The motor of a robot joint needs a shaft with a way through its middle. Heights are from the front face of the front bearing.
- A Ø18 tube runs through the shaft and turns slowly.
- Gear hub: Ø24 H7 bore with a flat key 11.32 mm off the axis, starting 1.5 mm inside its rear end. It is pressed on from the front until it meets the bearing at 0, covers the shaft's nose from -27, and must come off for repair. Its key has to find its place before the pressing starts.
- Bearings 25 x 37 x 7 at 0 and 48.
- Rotor: bore Ø28.06, from 16 to 46, bonded.
- Brake hub, Ø24 with the same key from 66.5 to 71, slides on from behind. An encoder ring, Ø24, follows, with its set screw at 73.7.
- 3.15 Nm peak, 3,030 rpm.
- 1,800 a year.

Fits decide this shaft, not strength: 3.15 Nm in a Ø24 tube whose wall thins to 1.3 mm is about 3 MPa. 42CrMo4 is turned, reamed to Ø20 and ground on its seats, which leaves 1 mm round the inner tube.

The gear hub needs two diameters. The first 5 mm of the nose are Ø23.98, so the hub slides on and can be turned until its key drops onto the flat. Only then does it reach the press seat, ground 0.028 to 0.039 mm over 24 mm. With an H7 bore at its largest, 0.007 mm of interference remains.

Both bearing journals are Ø25.01 and stop 0.3 mm short of the bearing's outer face, so the next hub bears on the inner ring and not on a step. A Ø32 collar stops the rotor. The tail is Ø23.98 for brake and encoder ring, with a second flat for both. The flats lie 11.3 mm off the axis and leave 1.3 mm of wall over the bore.

The model, in FreeCAD:

```python
"""Motor shaft large. The front face of the front bearing, from which the brief counts its heights, lies at z = -34 here."""

import math
import FreeCAD as App
import Part
from FreeCAD import Vector

K5 = 0.01  # a ground journal, over its bearing's bore
HUB_PLAY, PRESS = 0.02, 0.03  # a ground shaft under a hub that slides on, and over one that is pressed on
EDGE = 0.3  # broken edge
LEAD = 0.5  # lead-in chamfer
GAP = 0.5  # running gap between two links
PILOT = 1.5
READ_HEAD = 0.9
READ_GAP = 0.4
NOSE_PILOT, KEY_BACK = 5, 1.5  # the motor shaft's end that the wave generator slides on, and how far its key stands back in its bore
READER_SPACER = (2, 7, 4)


class Large:
    """J1 to J3. z runs along the joint's axis toward the cap, x along the branch; the two cross at the origin."""

    # hat-type strain wave gear, size 25
    gear_front = -61
    bearing = (25, 37, 7)  # 6805
    bearing_at = -34
    stack_at, stack, winding = -17, 28, 5
    plate = 5
    shaft_bore, shaft_end, shaft_flat, rotor_seat, shaft_collar = 20, 24, 11.3, 28, 32
    brake = 14


s = Large

# the stack along the axis
s.bearing_back = s.bearing_at + s.bearing[2]
s.rotor_at = s.stack_at - 1
s.stack_end = s.stack_at + s.stack
s.rear_bearing_at = s.stack_end + 3
s.spring_at = s.rear_bearing_at + s.bearing[2]
s.sleeve_end = s.stack_end + s.winding + PILOT + 1
s.plate_back = s.sleeve_end + s.plate
s.brake_back = s.plate_back + s.brake
s.reader_at = s.brake_back + READER_SPACER[1]
s.ring_face = s.reader_at - READ_HEAD - READ_GAP
s.shaft_tail = s.ring_face - GAP


def broken(points):
    """An outline of (r, z) from corners (r, z) and chamfered corners (r, z, chamfer)."""
    outline = []
    for before, (r, z, *size), after in zip([points[-1], *points], points, [*points[1:], points[0]]):
        for other in (before, after) if size else ():
            share = size[0] / math.dist((r, z), other[:2])
            outline.append((r + (other[0] - r) * share, z + (other[1] - z) * share))
        outline += [] if size else [(r, z)]
    return outline


def section(points):
    """The face of a turned piece."""
    corners = [Vector(r, 0, z) for r, z in broken(points)]
    return Part.Face(Part.makePolygon(corners + corners[:1]))


def motor_shaft_outline(s):
    """Each journal ends just inside its bearing, so that the next hub bears on the inner ring. The nose begins with a pilot, on which the wave generator still turns."""
    bore, collar = s.shaft_bore / 2, s.shaft_collar / 2
    nose, end, journal, seat = (d / 2 for d in (s.shaft_end + PRESS, s.shaft_end - HUB_PLAY, s.bearing[0] + K5, s.rotor_seat))
    front, rear = s.bearing_at + EDGE, s.spring_at - EDGE
    pilot = [(end, s.gear_front, LEAD), (end, s.gear_front + NOSE_PILOT), (nose, s.gear_front + NOSE_PILOT)]
    return [(bore, s.gear_front, 0.2), *pilot, (nose, front), (journal, front, 0.2), (journal, s.bearing_back), (seat, s.bearing_back, 0.2), (seat, s.rotor_at - 2.5),
            (collar, s.rotor_at - 2.5, EDGE), (collar, s.rotor_at, EDGE), (seat, s.rotor_at), (seat, s.rear_bearing_at, EDGE), (journal, s.rear_bearing_at), (journal, rear, EDGE),
            (end, rear), (end, s.shaft_tail, EDGE), (bore, s.shaft_tail, 0.2)]


def shaft_flats(s):
    """From and to of the flat for the wave generator, and of that for the brake hub and the encoder ring's screw."""
    return (s.gear_front, s.bearing_at - KEY_BACK + GAP), (brake_disc_at(s) - 1, s.shaft_tail)


def brake_disc_at(s):
    return s.brake_back - 5


part = section(motor_shaft_outline(s)).revolve(Vector(0, 0, 0), Vector(0, 0, 1), 360)
for low, high in shaft_flats(s):
    part = part.cut(Part.makeBox(5, s.shaft_end, high - low, Vector(s.shaft_flat, -s.shaft_end / 2, low)))

result = part
Part.show(result)
```
